Design the tip that feels for the edge of frameless glass at each corner of a window robot. Datum: the glass, on the tip's vertical axis.

It slides in a fixed sleeve with a 10.4 mm bore, open at height 3 and closed by a roof at height 10. From its rest on the glass it must be able to drop 2.4 mm and rise 1.5 mm, stopping on the roof. A 2.5 mm steel rod with a knurled end is fixed in it, starts at height 2 and works a switch above. A spring bears on the roof: 6.7 mm outside, 11 long when free, 0.16 N/mm. On the glass it should push with 0.7 to 0.9 N.

The corner can sink another 1 mm, and the tip must still climb back onto a square glass edge. It slides on wet glass without scratching. 240,000 a year.

The tip has to climb 2.4 + 1 = 3.4 mm of glass edge. A plain dome would meet the edge with a steep flank, so I give it a small nose of 2.6 mm radius and then a straight 45° ramp that rises to 3.85 mm. Sideways motion then lifts it.

PA6 slides on wet glass without marking it and is tough at the ramp. The dome is moulded in one half of the tool, so no parting line touches the glass.

The body is 10 mm across, with 0.2 mm of clearance a side. Its top is at 8.5, which gives the 1.5 mm of rise before it meets the roof. The spring sits in a ring-shaped pocket with its floor at 3.8: compressed to 6.2 mm, it pushes with 4.8 x 0.16 = 0.8 N. Inside the ring a 4.6 mm post holds the rod in a 2.42 mm blind hole with a small lead-in, a press fit for the knurl.

CAD program (build123d, mm):

```python
"""Edge plunger. The flank of its dome is a ramp that rises past the drop and the sinking of its corner: on it the plunger climbs back onto the glass."""

import math
from build123d import *

RIB_DRAFT = 0.5
ADD, CUT = Mode.ADD, Mode.SUBTRACT
SLEEVE_ROOF = 10
TIP_D, TIP_NOSE, TIP_SLOPE, TIP_SEAT = 10, 2.6, 45, 3.8
LIFT = 1.5
ROD_D = 2.5
ROD_Z = 2
EDGE_SPRING = dict(wire=0.4, outer=6.7, active_coils=5.5, free_length=11, fitted_length=SLEEVE_ROOF - TIP_SEAT)


def posts(spots, d, z0, z1, mode=ADD, draft=RIB_DRAFT):
    """Round bosses or cored holes from z0 to z1, d across at z1 and wider at z0."""
    high = abs(z1 - z0)
    radii = (d / 2 + high * math.tan(math.radians(draft)), d / 2)
    with Locations(*[(x, y, (z0 + z1) / 2) for x, y in spots]):
        if draft:
            Cone(*(radii if z1 > z0 else radii[::-1]), high, mode=mode)
        else:
            Cylinder(d / 2, high, mode=mode)


def holes(spots, d, z0, z1):
    posts(spots, d, z0, z1, CUT, 0)


MIDDLE = [(0, 0)]

r, top, slope = TIP_D / 2, SLEEVE_ROOF - LIFT, math.radians(TIP_SLOPE)
flank = (TIP_NOSE * math.sin(slope), TIP_NOSE * (1 - math.cos(slope)))
with BuildPart() as plunger:
    with BuildSketch(Plane.XZ):
        with BuildLine():
            RadiusArc((0, 0), flank, -TIP_NOSE)
            Polyline(flank, (r - 0.07, flank[1] + (r - 0.07 - flank[0]) * math.tan(slope)), (r, top), (0, top), (0, 0))
        make_face()
    revolve(axis=Axis.Z)
    posts(MIDDLE, EDGE_SPRING["outer"] + 0.5, top, TIP_SEAT, CUT)  # seat of the spring
    posts(MIDDLE, 4.6, TIP_SEAT, top)
    holes(MIDDLE, ROD_D - 0.08, ROD_Z, top)
    posts(MIDDLE, ROD_D - 0.08, top, top - 0.4, CUT, 30)

result = plunger.part
```
